We need 80,000 axles a year for HO freight cars, each turning dry between two 60° conical pockets whose floors are 25.8 mm apart and 0.2 mm in diameter, with 0.15 N on each end. A wheel sits near each end on an insulating plastic bush 3.4 mm long, whose 1.49 mm bore closes slightly once it is in the wheel and whose 0.4 mm collar lies between the wheel's back and the axle. The backs of the two wheels must end up 14.37 to 14.60 mm apart without any adjusting at the bench.

The gauge is turned into the axle: two shoulders 13.7 mm apart stop the bushes, and with two 0.4 mm collars the wheels stand 14.5 mm back to back, near the middle of the band.

Outside the shoulders the seats are 1.5 mm in diameter, slightly tight in the closed bushes, and left smooth, as that press alone holds wheels this light. Between the shoulders the full 2 mm of the wire remains.

The ends are 55° points in the 60° pockets, so they touch only near the tip, where friction has almost no lever. A 0.2 mm land saves the tip from being a fragile needle. At 25.6 mm overall, the axle has 0.2 mm of end play in total.

At this number it comes off an automatic lathe, so I take free-cutting brass C360, then nickel plate it.

The part in CadQuery (millimetres):

```python
"""Axle."""

from math import radians, tan
import cadquery as cq

BACK_TO_BACK = 14.5
AXLE_D, AXLE_L, SEAT_D, POINT_ANGLE, POINT_D = 2, 25.6, 1.5, 55, 0.2
COLLAR_T = 0.4
SHOULDER_X = BACK_TO_BACK / 2 - COLLAR_T  # wheels pressed home are in gauge

point = (SEAT_D - POINT_D) / 2 / tan(radians(POINT_ANGLE / 2))
half = [(0, AXLE_L / 2), (POINT_D / 2, AXLE_L / 2), (SEAT_D / 2, AXLE_L / 2 - point), (SEAT_D / 2, SHOULDER_X), (AXLE_D / 2, SHOULDER_X)]
axle = (
    cq.Workplane("XZ")
    .polyline(half + [(r, -z) for r, z in reversed(half)])
    .close()
    .revolve(360, (0, 0, 0), (0, 1, 0))
)

result = axle
```
